Four small drawers sit two by two in a wardrobe bay 476 mm wide. This upright stands in the bay's middle and separates the left pair from the right. Heights are from the floor, depths from the front edge, in mm.
- It stands between a deck, upper face at 513, and a roof, lower face at 987. Both are 16 thick and 424 deep, and can be drilled to suit.
- Each drawer with its runners needs 229.5 of width.
- Runner screws, 4 × 14, at heights 535 and 780: depths 37 and 293 on the right face, 69 and 261 on the left.
- A short rail meets each face at height 750, with 8 mm dowels at depths 20 and 60 on the right, 36 and 76 on the left.
- Each drawer holds 5 kg, half of it on this part: 100 N in all.
- 2,000 a year.

Width allows at most 17 mm, so I take 16 mm faced MDF, 474 mm high and 424 mm deep, sawn and drilled. It leaves 230 mm for each drawer.

With so little thickness, holes from the two faces must not meet. Runner pilots are 13 mm deep and dowel holes 10.5 mm; the given depths keep the two sides' holes apart.

The ends are screwed through the deck and the roof, two screws each, into pilots 26 mm deep. The lower ones reach up to 539 mm, past the lower runner screws at 535 mm, so they need depths of their own. At 101 and 323 mm they stand 32 and 30 mm from the nearest runner screws. The upper end has the same pattern.

The part in FreeCAD (millimetres):

```python
"""Divider."""

import FreeCAD as App
import Part
from FreeCAD import Vector

T = 16
D = 424
DECK, ROW = 505, 245  # middle plane of the decks, pitch of the drawers
CROSS = DECK + ROW
DOWEL_FACE = (8, 10.5)
RUNNER_PILOT = (2.8, 13)
EDGE_PILOT = (2.8, 26)
CROSS_DOWELS_Y = {1: (20, 60), -1: (36, 76)}
RUNNER_SCREWS_Y = {1: (37, 293), -1: (69, 261)}
DIVIDER_SCREWS_Y = (101, 323)  # clear of the lower runners' screws
RUNNER_H = 24
RUNNER_Z = 10


def bore(size, points, direction):
    diameter, depth = size
    return [Part.makeCylinder(diameter / 2, depth, point, direction) for point in points]


def drawer_seats(face):
    """Holes in an upright's face for two runners and the cross rail between them."""
    x = face * T / 2
    inward = Vector(-face, 0, 0)
    runners = [Vector(x, y, z + T / 2 + RUNNER_Z + RUNNER_H / 2) for y in RUNNER_SCREWS_Y[face] for z in (DECK, CROSS)]
    dowels = [Vector(x, y, CROSS) for y in CROSS_DOWELS_Y[face]]
    return bore(RUNNER_PILOT, runners, inward) + bore(DOWEL_FACE, dowels, inward)


divider = Part.makeBox(T, D, 2 * ROW - T, Vector(-T / 2, 0, DECK + T / 2))
for way in (1, -1):
    edge = CROSS + way * (ROW - T / 2)
    divider = divider.cut(drawer_seats(way))
    divider = divider.cut(bore(EDGE_PILOT, [Vector(0, y, edge) for y in DIVIDER_SCREWS_Y], Vector(0, 0, -way)))

result = divider
Part.show(result)
```
